This rear half of a controller's case guards a 400 V circuit board inside a cabinet door against fingers, lets its heat out, and must pass a 138 mm square cut-out from the front. From the cut-out's centre and the door's outer face, the front half ends 6 mm behind, 137.2 mm square; the 130 mm square board has its rear at 7.6 mm and holes at (±59, ±59), and its terminal blocks rise 12 mm from it, two of 46 x 8.6 mm at (±26, -56.5) and one of 51 x 8.6 mm at (0, 56.5), with plugs that keep at least 52 mm from the middle line. Two clamps at x ±59, y ±8 draw the closed case backward onto its gasket, keys at x ±13 and ±39, y -18, press the board with 6 N each, a flat guard lies 50 mm behind the door's face, and 2,000 are needed a year.

Live parts call for a flame-retardant plastic, and wells, posts and windows in one piece call for injection moulding: PC-ABS V0 with 2.5 mm walls.

The back is 28.5 mm behind the door's face in the middle. Beyond 48 mm above and below the centre it steps forward to 19.6 mm, level with the terminal blocks' tops. The plugs therefore stand free, about 4 mm from the step, and their wire screws can be reached.

At each corner a 6.4 mm well sinks the screw's head. Its 2.5 mm floor presses the board onto the front half, so four screws hold both. Two hollow posts at x ±26 stand behind the board between the keys and take their push.

Four bosses 8 mm high, with 2.3 mm pilots, take the clamps' thread-forming screws. Eighteen slots of 2 x 16 mm let warm air out and are far too narrow for a 12 mm test finger.

The part in FreeCAD (millimetres):

```python
"""Controller cover. Its rim meets the front's skirt and four screws close the case, which passes through the door's cut-out."""

import FreeCAD as App
import Part
from FreeCAD import Vector
import math

BEZEL = 144
CUTOUT = 138
CASE_WALL = 2.5
CASE_REAR = -28.5
BEZEL_Z = 1
SKIRT = CUTOUT - 0.6
SKIRT_R = 4
CASE_RIB = 1.5
CASE_WELL_D = 6.4
CASE_VENTS, CASE_VENT, CASE_VENT_Y = (9, 8), (2, 16), 34  # count and pitch; wide and long
CASE_POST_D = 7
HEADER_WINDOW = 10.6
LEDGE_Y = 48
GRIP_SCREW = (59, 8)
GRIP_BOSS_H = 8
BOARD_T = 1.6
BOARD_Z = -6
BOARD_SCREW = 59
BOARD_HOLE = 3.2
KEY_Y = -18
KEY_PITCH = 26
HEADER_Y = 56
SOURCE_HEADER_X = 26
SOURCE_PITCH = 7.62
SIGNAL_PITCH = 5.08
SOCKET_H = 12
SOURCE_WAYS = ("feedback", "N", "L3", "L2", "L1", "coil")  # from the middle outward: generator left, mains right
SIGNAL_WAYS = ("battery sound", "off", "off return", "test", "test return", "start", "start return", "minus", "plus", "standby")  # from the left
DRAFT, FINE_DRAFT, RIB_ROOT, NOTCH_R = 1, 0.5, 0.7, 0.8  # degrees on walls, bosses and openings; degrees on posts and pilots; fillets at roots; corners of the terminal blocks' windows
PILOTS = {2.9: 2.3}  # for thread-forming screws, in thermoplastics only
SIDES = (-1, 1)


def corners(x, y):
    return [(i * x, j * y) for i in SIDES for j in SIDES]


def row(count, pitch, middle=0):
    return [middle + (k - (count - 1) / 2) * pitch for k in range(count)]


def lean(height, draft=DRAFT):
    """What a drafted size loses, both sides together."""
    return 2 * height * math.tan(math.radians(draft))


def rects(z, w, h, r, amount, spots=((0, 0),), draft=DRAFT):
    """Rounded blocks that narrow away from z."""
    solids = []
    for x, y in spots:
        wires = []
        for radius, height in ((r, z), (r - lean(abs(amount), draft) / 2, z + amount)):
            arcs = []
            for k, (i, j) in enumerate(((1, 1), (-1, 1), (-1, -1), (1, -1))):
                centre = Vector(x + i * (w / 2 - r), y + j * (h / 2 - r), height)
                arcs.append(Part.makeCircle(radius, centre, Vector(0, 0, 1), 90 * k, 90 * k + 90))
            edges = []
            for arc, following in zip(arcs, arcs[1:] + arcs[:1]):
                line = Part.LineSegment(arc.Vertexes[-1].Point, following.Vertexes[0].Point)
                edges += [arc, line.toShape()]
            wires.append(Part.Wire(edges))
        solids.append(Part.makeLoft(wires, True, True))
    return solids


def discs(z, d, amount, spots, draft=DRAFT):
    """Round bosses or holes that narrow away from z."""
    top = (d - lean(abs(amount), draft)) / 2
    axis = Vector(0, 0, math.copysign(1, amount))
    return [Part.makeCone(d / 2, top, abs(amount), Vector(x, y, z), axis) for x, y in spots]


def pilots(z, d, depth, spots, draft=FINE_DRAFT):
    """Cored holes with a lead-in, for thread-forming screws and pins: d holds halfway down."""
    holes = discs(z, d + lean(abs(depth) / 2, draft), depth, spots, draft)
    return holes + discs(z, 1.3 * d, math.copysign(0.3 * d, depth), spots, 30)


def edges_at(part, height, near=0.01):
    return [e for e in part.Edges if abs(e.CenterOfMass.z - height) < near]


def roots(part, height):
    """The round inside corners at a height, where bosses stand on a wall and wells end."""
    return [e for e in edges_at(part, height) if len(e.Vertexes) == 1]


inside, screws = CASE_REAR + CASE_WALL, corners(BOARD_SCREW, BOARD_SCREW)
deep, posts = BOARD_Z - BOARD_T - CASE_REAR - CASE_WALL, [(s * KEY_PITCH, KEY_Y) for s in SIDES]
wide, ledge_z, well = SKIRT - lean(BEZEL_Z - BOARD_Z), BOARD_Z - BOARD_T - SOCKET_H, SOCKET_H - CASE_WALL
ledge = ledge_z + CASE_WALL

boxes = []
for inset in (0, CASE_WALL):
    low, high, y = CASE_REAR + inset, ledge_z + inset, LEDGE_Y - inset
    box = rects(BOARD_Z, wide - 2 * inset, wide - 2 * inset, SKIRT_R - inset, low - BOARD_Z)[0]
    profile = Part.makePolygon([
        Vector(-BEZEL / 2, y, low),
        Vector(-BEZEL / 2, y + lean(high - low) / 2, high),
        Vector(-BEZEL / 2, BEZEL / 2, high),
        Vector(-BEZEL / 2, BEZEL / 2, low),
        Vector(-BEZEL / 2, y, low),
    ])
    step = Part.Face(profile).extrude(Vector(BEZEL, 0, 0))
    box = box.cut([step, step.mirror(Vector(0, 0, 0), Vector(0, 1, 0))])
    # the steps' roots and crests, then the long rear edges
    bends = [e for e in edges_at(box, low) + edges_at(box, high)
             if e.BoundBox.YLength < 0.01 and abs(e.CenterOfMass.y) < LEDGE_Y + 1]
    box = box.makeFillet(1.2, bends)
    sides = [e for e in edges_at(box, low) if e.BoundBox.XLength < 0.01]
    box = box.makeFillet(RIB_ROOT if inset else 1, sides)
    boxes.append(box)
cover = boxes[0].cut(boxes[1])

bosses = discs(ledge, CASE_WELL_D + 4, well, screws)
bosses += discs(inside, CASE_POST_D, GRIP_BOSS_H, corners(*GRIP_SCREW))
bosses += discs(inside, CASE_POST_D, deep, posts, FINE_DRAFT)  # hollow posts behind the keys
cover = cover.fuse(bosses).removeSplitter()
cover = cover.cut(discs(inside + deep, CASE_POST_D - 2 * CASE_RIB, -deep, posts, FINE_DRAFT))
for z in (CASE_REAR, ledge_z):
    cover = cover.makeFillet(RIB_ROOT, roots(cover, z + CASE_WALL))

cover = cover.cut(discs(ledge_z, CASE_WELL_D, well, screws))
cover = cover.makeFillet(0.25, roots(cover, ledge_z + well))

holes = [Part.makeCylinder(BOARD_HOLE / 2, BOARD_Z - ledge_z, Vector(x, y, ledge_z)) for x, y in screws]
holes += pilots(CASE_REAR, PILOTS[2.9], GRIP_BOSS_H + 0.5, corners(*GRIP_SCREW))
holes += rects(ledge, len(SOURCE_WAYS) * SOURCE_PITCH + 1.5, HEADER_WINDOW, NOTCH_R, -CASE_WALL, [(s * SOURCE_HEADER_X, -HEADER_Y) for s in SIDES])
holes += rects(ledge, len(SIGNAL_WAYS) * SIGNAL_PITCH + 3.5, HEADER_WINDOW, NOTCH_R, -CASE_WALL, [(0, HEADER_Y)])
holes += rects(inside, *CASE_VENT, 0.9, -CASE_WALL, [(x, s * CASE_VENT_Y) for x in row(*CASE_VENTS) for s in SIDES])
cover = cover.cut(holes)

result = cover
Part.show(result)
```
